Two of these go on each craft, 400 a year. Each guards the end of a rear arm on a small quadcopter and gives it a foot to land on.

Measure from the motor axis: s outward along the arm, v across, z up from the arm's underside. The arm is 3 mm thick with 0.5 mm chamfers and 12.8 mm wide out to s = 7.8, then tapers to a point at s = 14.9, with corners rounded 2.5 mm and the point 2 mm. It has a 4.5 mm hole on the axis; the motor's shaft comes down it to z = 2.5.

Motor screws at s = 3.18, v = ±3.18 come from below. They are M2×6, with heads 3.8 mm across and 2 mm high, and come with brass spacers, 3 mm across and 1 mm long. Two more motor screws, M2×5 with the same heads but no spacers, sit at s = −3.18, v = ±3.18. Their heads bear on the arm's underside, and the part must stay clear of them. The motor's turning bell, 15.4 mm across, starts at z = 5.6. The ground is at z = −3. The craft weighs 135 g.

A landing foot and a crash guard both need to give, and a soft part can also hold itself on, so this is moulded TPU.

A 1 mm skin caps the arm's end. The cap's top is at z = 4, so the bell clears it by 1.6 mm. A 1 mm sole runs back under the motor and carries a 4.6 mm peg that snaps into the 4.5 mm hole. The peg is 2 mm high and stops 0.5 mm short of the shaft.

The two screws pass through the sole. Their brass spacers press into 2.9 mm holes, so the screws tighten on metal and not on rubber.

Outboard of the screws the part deepens to z = −3 as a foot, with a hollow in its middle to keep the walls thin. The foot ends level with the screw heads, so a hard landing also puts the heads on the ground. The mould opens along the arm, and a slide forms the foot and holes.

The part in CadQuery (millimetres):

```python
"""Rear tip bumper."""

from math import atan2, sin, sqrt, tan
import cadquery as cq

BOTTOM_T = 3
EDGE = 0.5
MOTOR_PCD, MOTOR_BORE = 9, 4.5             # standard face of 11xx to 13xx motors: 4 x M2 on a 9 mm circle
PAD_HALF = 6.4
TIP_FROM, TIP_TO = 7.8, 14.9               # along the arm from the motor
SQUEEZE, SKIN, SOLE = 0.1, 1, 1
PEG_H, PEG_EDGE = 2, 0.4                   # snaps into the arm's centre hole, 0.5 under the motor's shaft
CAP_Z = BOTTOM_T + SKIN
FOOT = 3                                   # the rear tip bumpers stand this far under the plate
CAP_FROM, WING_FROM = 6.85, 2.2
TONGUE_TIP, TONGUE_R, HEAD_ROOM = -3.3, 2.45, 4
SPACER_D = 3                               # in a tip bumper's sole, so that a motor screw tightens on metal
FOOT_HOLLOW = [(7.8, -5, 0.8), (13.6, 0, 0.8), (7.8, 5, 0.8)]
CAP_EDGE = 1


def profile(corners, bottom, height):
    """A prism whose closed outline runs through corners (x, y, radius)."""
    body = (
        cq.Workplane("XY", origin=(0, 0, bottom))
        .polyline([c[:2] for c in corners])
        .close()
        .extrude(height)
    )
    for x, y, radius in corners:
        if radius:
            corner = cq.selectors.NearestToPointSelector((x, y, bottom + height / 2))
            body = body.edges("|Z").edges(corner).fillet(radius)
    return body


def tip_plan(grow, start, bottom, height):
    """The arm's tip about its motor axis, grown all round."""
    half, lean = PAD_HALF + grow, atan2(PAD_HALF, TIP_TO - TIP_FROM)
    corner = TIP_FROM + grow * tan(lean / 2)
    return profile(
        [(start, -half, 0), (corner, -half, 2.5 + grow), (TIP_TO + grow / sin(lean), 0, 2 + grow), (corner, half, 2.5 + grow), (start, half, 0)],
        bottom,
        height,
    )


def plate_pocket(start):
    """The room for the chamfered bottom plate in a bumper, whose lip presses on it."""
    return tip_plan(0, start, 0, BOTTOM_T - SQUEEZE).faces("<Z or >Z").edges().chamfer(EDGE)


k, start = MOTOR_PCD / 2 / sqrt(2), TONGUE_TIP

bumper = (
    tip_plan(SKIN, start, -FOOT, FOOT + CAP_Z)
    .faces(">Z").edges().chamfer(CAP_EDGE)
    .faces("<Z").edges().chamfer(0.3)
    .cut(plate_pocket(start - 1))
)

above = (
    cq.Workplane("XZ")
    .polyline([(start, 0), (WING_FROM, 0), (WING_FROM, 0.4), (CAP_FROM, BOTTOM_T), (CAP_FROM, CAP_Z), (start, CAP_Z)])
    .close()
    .extrude(10, both=True)
)
below = (
    cq.Workplane("XZ")
    .polyline([(start, -SOLE), (start, -FOOT), (CAP_FROM - 0.4, -FOOT), (WING_FROM + 1.4, -SOLE)])
    .close()
    .extrude(10, both=True)
)
bumper = bumper.cut(above).cut(below)

tongue = [(start, 0, TONGUE_R), (WING_FROM + 1.8, -8, 0), (20, -8, 0), (20, 8, 0), (WING_FROM + 1.8, 8, 0)]
bumper = bumper.intersect(profile(tongue, -5, 10))

peg = (
    cq.Workplane("XY")
    .circle((MOTOR_BORE + SQUEEZE) / 2)
    .extrude(PEG_H)
    .faces(">Z").edges().chamfer(PEG_EDGE)
)
bumper = bumper.union(peg)

screws = cq.Workplane("XY", origin=(0, 0, -SOLE)).pushPoints([(k, k), (k, -k)])
bumper = (
    bumper
    .cut(screws.circle((SPACER_D - SQUEEZE) / 2).extrude(SOLE))
    .cut(screws.circle(HEAD_ROOM / 2).extrude(-FOOT))              # room for the heads
    .cut(profile(FOOT_HOLLOW, -FOOT, FOOT - SOLE))
)

result = bumper
```
